A robot's welding torch, 0.75 kg plus the pull of its hose, is held at its body in a slit insulating sleeve of 40 mm outside diameter. One half of the holder is fixed to the arm: a half ring 60 mm across and 36 mm high, its flat faces 0.5 mm behind the torch's axis, with four M4 threads 24.5 mm to either side of that axis and 9 mm above and below mid-height. A ceramic pin in that half already stops the torch from turning and sliding. Design the removable half that closes the sleeve on the torch; it comes off at every torch change, works near the arc, and 1,000 are needed a year.

Because the pin locates the torch, this half only has to press evenly. It mirrors the fixed half's outline: a half ring of 40 mm bore, 60 mm outside and 36 mm high, so it wraps the sleeve over its full gripping height.

It is turned as a ring from 6061, then cut and drilled. The flat faces stand 0.5 mm off the axis, which leaves 1 mm between the halves. Without that gap they would meet before the sleeve closed.

Four 4.5 mm holes pass the M4 screws, with 1.65 mm of metal left toward the bore at the parting face. At 24.5 mm off the axis, the ring's outside is too steep for a screw head to sit on. Each hole therefore gets a flat 8 mm counterbore, its floor 11 mm from the axis. That leaves 10.5 mm under the head, and all four heads face outward for one hex key. Chamfered rims at both ends protect sleeve and hands. Sharp edges on the parting faces could score the sleeve and cut a hand at a torch change, so they are chamfered by 0.3 mm, those of the screw holes too. The counterbores break out through the ring's side, which leaves edges of about 40° beside their floors. A note on the drawing has all the edges of their mouths broken by 0.3 mm with a hand deburring tool, which follows their curve; the program shows them unbroken.

CAD program (FreeCAD, mm):

```python
"""Clamp cap."""

import FreeCAD as App
import Part
from FreeCAD import Vector

LEAD = 0.5  # lead-in chamfer
EDGE = 0.3  # break of sharp edges
CLEARANCE = {2: 2.4, 2.5: 2.9, 3: 3.4, 4: 4.5, 5: 5.5, 6: 6.6, 8: 9}
CLAMP = 30
CLAMP_BORE = 20
CLAMP_HEIGHT = 36
CLAMP_GAP = 1
PINCH_Y = 24.5
PINCH_Z = 9
PINCH_SEAT = 11


def clamp_profile():
    h = CLAMP_HEIGHT / 2
    return [
        (CLAMP_BORE + LEAD, -h), (CLAMP - 1, -h),
        (CLAMP, -h + 1), (CLAMP, h - 1),
        (CLAMP - 1, h), (CLAMP_BORE + LEAD, h),
        (CLAMP_BORE, h - LEAD), (CLAMP_BORE, -h + LEAD),
    ]


def drill(shape):
    over = 0.25
    x_axis = Vector(1, 0, 0)
    places = [(y, z) for y in (1, -1) for z in (1, -1)]
    for y, z in places:
        seat = Vector(PINCH_SEAT, y * PINCH_Y, z * PINCH_Z)
        bore = Part.makeCylinder(8 / 2, CLAMP - 7 - PINCH_SEAT + over, seat, x_axis)
        # the seam lies outwards, where the counterbore is open
        shape = shape.cut(bore.rotated(seat, x_axis, -90 * y))
    for y, z in places:
        foot = Vector(0, y * PINCH_Y, z * PINCH_Z)
        shape = shape.cut(Part.makeCylinder(CLEARANCE[4] / 2, PINCH_SEAT + over, foot, x_axis))
    return shape


side = CLAMP_GAP / 2

# half a ring on the +x side, cut back to the parting plane
points = [Vector(0, -r, z) for r, z in clamp_profile()]
profile = Part.Face(Part.makePolygon(points + points[:1]))
half = profile.revolve(Vector(0, 0, 0), Vector(0, 0, 1), 180)
half = half.cut(Part.makeBox(CLAMP, 3 * CLAMP, 2 * CLAMP_HEIGHT, Vector(side - CLAMP, -1.5 * CLAMP, -CLAMP_HEIGHT)))
half = drill(half)

# the parting faces; the counterbores' curved mouths are broken as much by hand
parting = [f for f in half.Faces if abs(f.CenterOfMass.x - side) < 1e-4]
half = half.makeChamfer(EDGE, [e for f in parting for e in f.Edges])

result = half
Part.show(result)
```
